Inside a crawler's cable plug, this piece grips the aramid braid of a 12 mm tether, so that 2000 N of pull never reaches the soldered cores. The braid is folded back over a cone 16 mm long and measures 18 mm across at the thick end and 14 at the thin end, which points towards the tether. Counted from the thick end, a shell with a 21 mm bore is fixed on the first 6 mm, and the rest slides into a sleeve of 24 mm bore, whose shoulder, with a 12.5 mm hole, stops it at 29 mm. No water may creep past, either along the jacket or along the sleeve's bore. 150 a year.

A clamp screw would cut aramid, so I let the pull do the gripping: the bore tapers from 18 to 14 mm along the cone, and the tether draws cone and braid deeper into it. The slope is 7° a side. With a friction of 0.15, 2000 N wedges with about 7 kN, spread over 810 mm² as 9 MPa, which holds the braid without crushing it. Behind the cone the taper runs on at the same slope until it meets the 12.2 mm bore, 23.2 mm from the thick end, so that the cone has room to follow. A bore that closes from 14 to 12.2 mm within 1 mm there catches the cone's nose, under its 0.3 mm of braid, after 0.3 mm of travel. That takes up only 0.04 mm of slack in the braid, and then the grip grows no further. The tether is pulled with 2000 N before its cores are soldered, so that the cone settles without tugging at them.

It is turned from C360 brass, which gives a clean taper in one cut and doesn't rust. The mouth's wall is only 1.5 mm, where the pressed-on shell backs it; the press fit needs a 21.03 mm spigot.

The outside is 23.9 mm and ends flat on the sleeve's shoulder, so the pull goes straight into the sleeve. A groove there holds a 2 mm O-ring against the sleeve's bore. A second ring lies on the jacket in a 15.2 mm counterbore at the end face, squeezed by 20%, and the sleeve's shoulder closes it in.

The model, in FreeCAD:

```python
"""Cable anchor. The tether's aramid braid is wedged in its taper by the cone; behind that an O-ring seals on the jacket.
z runs towards the tether, and the thick end is at z = 120."""

import FreeCAD as App
import Part
from FreeCAD import Vector

PRESS = 0.03
LEAD_IN = 0.4
CORD_GROOVE = 2.6
INSERT = (20, 84.5, 96)
PLUG_PILOT = (31, INSERT[1], 110)
SHELL, ANCHOR, ANCHOR_RING, CONE = (24, PLUG_PILOT[1], 126), (24, 120, 149), (20, 2), (18, 14, 120, 136)
TETHER_RING = (12, 2)
TETHER_D = 12


def turn(corners):
    """Revolves an outline of (radius, z) about the z axis."""
    points = [Vector(r, 0, z) for r, z in corners]
    face = Part.Face(Part.makePolygon(points + points[:1]))
    return Part.makeSolid(face.revolve(Vector(0, 0, 0), Vector(0, 0, 1), 360))


def steps(*rounds, edge=LEAD_IN):
    """The corners of turned steps, one after the other, with a lead-in at both ends."""
    corners = [(d / 2, z) for d, *span in rounds for z in span]
    (r1, z1), (r2, z2) = corners[0], corners[-1]
    return [(r1 - edge, z1), (r1, z1 + edge), *corners[1:-1], (r2, z2 - edge), (r2 - edge, z2)]


def ring_groove(ring, z):
    """The step that is the groove for an O-ring (bore, cord) on a shaft."""
    return ring[0], z - 0.7 * ring[1], z + 0.7 * ring[1]


outside, groove = ANCHOR[0] - 0.1, ring_groove((ANCHOR_RING[0] + 0.8, ANCHOR_RING[1]), CONE[3] + 6)
bore, (thick, thin, start, end) = TETHER_D + 0.2, CONE
taper_end = start + (thick - bore) * (end - start) / (thick - thin)  # it runs on past the cone, which the pull draws deeper
part = turn(steps((INSERT[0] + 1 + PRESS, ANCHOR[1], SHELL[2]), (outside, SHELL[2], groove[1]), groove, (outside, groove[2], ANCHOR[2]))
            + [(bore / 2, ANCHOR[2]), (bore / 2, taper_end), (thick / 2, start)])
part = part.cut(Part.makeCylinder((TETHER_RING[0] + 1.6 * TETHER_RING[1]) / 2, CORD_GROOVE,
                                  Vector(0, 0, ANCHOR[2]), Vector(0, 0, -1)))

result = part
Part.show(result)
```
